A touch probe feels the work with a small ball; this piece carries that ball and fixes it to the moving cage. Heights are from the underside of the cage's plate.

- Plate: acrylic, 3 mm thick, bore 6.2 mm. Above it go two washers, each 12 × 0.5 mm, and a thin M6 nut 3 mm high.
- Pilot: an M3 screw end comes down on the axis to 5 mm above the datum. It centres the piece but must carry no end load.
- Ball: 3.5 mm, centre 41 mm below the datum, with a hole from above 1.5 mm wide and 2 mm deep, glued.
- Reach: a pocket floor 30 mm deep, and a straight wall touched 10 mm below its edge by the ball alone.
- Load at the ball: 15 N upward or 2 N sideways.
- Chips and handling; 10 a year.

Hexagon bar of stainless steel 420 gives the spanner flats for nothing. The rest is turned, in short stages from the tip, so that each length of the thin taper is cut next to full bar.

The hexagon, 10 mm across flats and 5.2 mm high, bears on the plate; its upper face is turned square to the axis. Above it a plain pilot of 2 mm sits in the plate, then M6 thread for the nut. A socket 3.1 mm wide and 3.5 mm deep takes the screw's end and leaves it 1 mm short of the bottom.

Below, the body is 5.5 mm across and tapers to 1.6 mm at the ball. The stem stays thinner than the ball for 13 mm above the ball's centre, enough for the 10 mm wall. The hexagon is 37.5 mm above the ball's lowest point. At 2 N the worst bending stress is about 11 MPa, where the ball's peg meets the taper.

A peg of 1.45 × 1.9 mm stands on the bottom of the ball's hole, so the glue doesn't set the length.

The part in CadQuery (millimetres):

```python
"""Stylus. z = 0 at its upper end, 7.5 above the underside of the cage's plate.

PIN_Z, POST_TOP, PLATE_TOP, PLATE_Z, STYLUS_TOP and TIP_Z are heights in the whole probe, whose zero is 21 above that underside.
"""

import math
import cadquery as cq

SHEET = 3
DRILL_ANGLE = 118
M3 = 3
M6 = 6
M6_END = 0.7
WASHER_T = 0.5
NUT_AF = {M3: 5.5, M6: 10}
NUT_H = {M3: 2.4, M6: 5.2}  # ISO 4032
PIN_Z = 6  # the plate hangs from this height on spacers POST_LENGTH long, with a washer at each end
POST_LENGTH = 23
POST_TOP = PIN_Z - WASHER_T
PLATE_TOP = POST_TOP - POST_LENGTH - WASHER_T
PLATE_Z = PLATE_TOP - SHEET
STYLUS_TOP, TIP_Z, TIP_D = -13.5, -62, 3.5
HEX_START = STYLUS_TOP - PLATE_Z
HEX_END = HEX_START + NUT_H[M6]
SOCKET_D, SOCKET_MOUTH_D, SOCKET_DEPTH = 3.1, 3.7, 3.5  # the M3 screw's end is only a pilot: it stops 1 short of the bottom, and carries no end load
STYLUS_D, TAPER_START, NECK_D = 5.5, 23, 1.6
PEG_D = 1.45
PEG_LENGTH = 1.9
TIP_HOLE = 2
NECK_END = round(STYLUS_TOP - TIP_Z + TIP_HOLE - TIP_D / 2 - PEG_LENGTH, 2)


def drill_point(d):
    return d / 2 / math.tan(math.radians(DRILL_ANGLE / 2))


def make_nut(d, height):
    flat = NUT_AF[d] / 2
    prism = cq.Workplane("XY").polygon(6, 2 * flat / math.cos(math.radians(30))).extrude(height)
    return (
        cq.Workplane("XZ")
        .polyline([(d / 2, 0), (0.98 * flat, 0), (flat + height / 2 / math.tan(math.radians(30)), height / 2), (0.98 * flat, height), (d / 2, height)])
        .close()
        .revolve(360, (0, 0, 0), (0, 1, 0))
        .intersect(prism)
    )


hexagon = make_nut(M6, NUT_H[M6])
socket = (
    cq.Workplane("XZ")
    .polyline([(0, 0), (SOCKET_MOUTH_D / 2, 0), (SOCKET_D / 2, -(SOCKET_MOUTH_D - SOCKET_D) / 2),
               (SOCKET_D / 2, -SOCKET_DEPTH), (0, -SOCKET_DEPTH - drill_point(SOCKET_D))])
    .close()
    .revolve(360, (0, 0, 0), (0, 1, 0))
)
stylus = (
    cq.Workplane("XZ")
    .polyline([(0, 0), (M6 / 2 - M6_END, 0), (M6 / 2, -M6_END), (M6 / 2, -HEX_END), (STYLUS_D / 2, -HEX_END), (STYLUS_D / 2, -TAPER_START),
               (NECK_D / 2, -NECK_END), (PEG_D / 2, -NECK_END), (PEG_D / 2, -NECK_END - PEG_LENGTH), (0, -NECK_END - PEG_LENGTH)])
    .close()
    .revolve(360, (0, 0, 0), (0, 1, 0))
    .union(hexagon.translate((0, 0, -HEX_END)))
    .cut(socket)
)

result = stylus
```
